An oval ring round the push button of a small cordless appliance. It shows the state of two LEDs on the front of the housing, and it guides and retains the button. The datum is the centre of the housing's opening, with depths measured back from the housing's face.

- The opening is 7.4 × 10.1 mm, taller than wide, in a 1.3 mm ABS wall. The face is curved at 30 mm radius seen from above and begins to lean back 3 mm above the centre.
- The LEDs, 1.6 × 0.8 mm, sit 4.7 mm above and below the centre, with their tops 8.3 mm deep.
- The button's body is 4.9 × 7.6 mm. Behind it is a flange 7.0 mm wide and 7.7 mm high, whose front must come to rest 2.5 mm deep. It moves 0.35 mm inward.
- Wiped with a damp cloth.
- 200,000 a year.

Light has to travel from LEDs 8.3 mm deep to a thin oval line on the face, so ring and light pipes are one moulding in translucent polycarbonate.

The visible oval is 7.2 × 9.9 mm, 0.2 mm smaller than the opening, and its front follows the housing's curve. The button's opening is 5.2 × 7.9 mm. That leaves 0.15 mm round the button and a 1 mm wall that glows. The button's 7 mm flange can't pass the 5.2 mm width, so the ring keeps it in.

Behind the wall a 9.4 × 13 mm flange gives room for the bond to the housing, and its back is the button's stop at 2.5 mm.

Two pipes, 1.4 mm in diameter at the root, run back and end 0.4 mm from the LEDs, so they never press on them. They taper by 1° to leave the mould. Parting line and gate are on the hidden flange.

The model, in FreeCAD:

```python
"""Light ring. The origin is the centre of the housing's opening, but on the back of the flange, 2.5 mm behind the face;
y runs up and z forward. The pod is the housing; d runs forward in it, and its face is at d = 19.5."""

from math import atan2, cos, degrees, hypot, radians, sin, sqrt, tan

import FreeCAD as App
import Part
from FreeCAD import Vector

DRAFT = 1
PLAY = 0.2
POD_W = 31
WALL = 1.3
POD = [(16, 19.5, 16, 30, 5), (17.6, 19.1, 19.6, 30, 5), (19.2, 17.9, 23.2, 27, 5), (20.8, 15.7, 26.8, 24, 4.5),
       (22.4, 13.1, 30.2, 22.5, 3.6), (24, 10, 33, 21.4, 2.6)]
FACE_D = POD[0][1]
BUTTON_Z = 13
RING = (7.2, 9.9)
RING_W = 1  # the wall that glows
RING_FLANGE, RING_D, PIPE, LED_Y = (9.4, 13), 17, 1.4, 4.7
BOARD_D = 9.8
BOARD_T = 0.8
LED = (1.6, 0.8, 0.6)
PARTS_D = BOARD_D + BOARD_T
PLAN = App.Placement(
    Vector(0, -BUTTON_Z, -RING_D),
    App.Rotation(Vector(-1, 0, 0), Vector(0, 0, 1), Vector(0, 1, 0), "XYZ"),
)  # across, d


def pod_plan(row, inset):
    """One section of the pod, so far inside its skin."""
    z0, d, z, face_r, corner_r = row
    centre = Vector(0, hypot(d, z - z0) - face_r, 0)
    face_r -= inset
    corner_r -= inset
    foot = Vector(POD_W / 2 - inset, 0, 0)

    # the corner's arc touches the drafted side and the face
    side = Vector(cos(radians(DRAFT)), sin(radians(DRAFT)), 0)
    along = Vector(-side.y, side.x, 0)
    across = (foot - centre).dot(side) - corner_r
    corner = centre + side * across + along * sqrt((face_r - corner_r) ** 2 - across ** 2)
    out = (corner - centre).normalize()
    middle = (side + out).normalize()

    right = [foot, corner + side * corner_r, corner + middle * corner_r, corner + out * corner_r]
    left = [Vector(-p.x, p.y, 0) for p in right]
    top = centre + Vector(0, face_r, 0)
    curves = [
        Part.LineSegment(left[0], right[0]),
        Part.LineSegment(right[0], right[1]),
        Part.Arc(right[1], right[2], right[3]),
        Part.Arc(right[3], top, left[3]),
        Part.Arc(left[3], left[2], left[1]),
        Part.LineSegment(left[1], left[0]),
    ]
    return Part.Wire([curve.toShape() for curve in curves])


def pod_place(row):
    z0, d, z = row[:3]
    return App.Placement(Vector(0, 0, z0), App.Rotation(Vector(1, 0, 0), degrees(atan2(z - z0, d))))


def face_curve(inset):
    """The pod's face, as seen from the back of the light ring."""
    sections = []
    for row in POD:
        section = pod_plan(row, inset)
        section.Placement = PLAN.multiply(pod_place(row))
        sections.append(section)
    upper = Part.makeLoft(sections, True, False, False, 8)
    plan = pod_plan(POD[0], inset)
    plan.Placement = PLAN
    lower = Part.Face(plan).extrude(Vector(0, POD[0][0], 0))
    return upper.fuse(lower)


def oval(x_radius, y_radius):
    ellipse = Part.Ellipse(Vector(0, y_radius, 0), Vector(-x_radius, 0, 0), Vector(0, 0, 0))
    return Part.Face(Part.Wire([ellipse.toShape()])).extrude(Vector(0, 0, FACE_D))


def ring(w, h):
    return oval(w / 2, h / 2).cut(oval(RING[0] / 2 - RING_W, RING[1] / 2 - RING_W))


pipe_h = RING_D - PARTS_D - LED[2] - 2 * PLAY
light_pipes = [
    Part.makeCone(PIPE / 2, PIPE / 2 - pipe_h * tan(radians(DRAFT)), pipe_h, Vector(0, y, 0), Vector(0, 0, -1))
    for y in (-LED_Y, LED_Y)
]

result = (
    ring(*RING_FLANGE)
    .common(face_curve(WALL))
    .fuse(ring(*RING))
    .common(face_curve(0))
    .multiFuse(light_pipes)
    .removeSplitter()
)
Part.show(result)
```
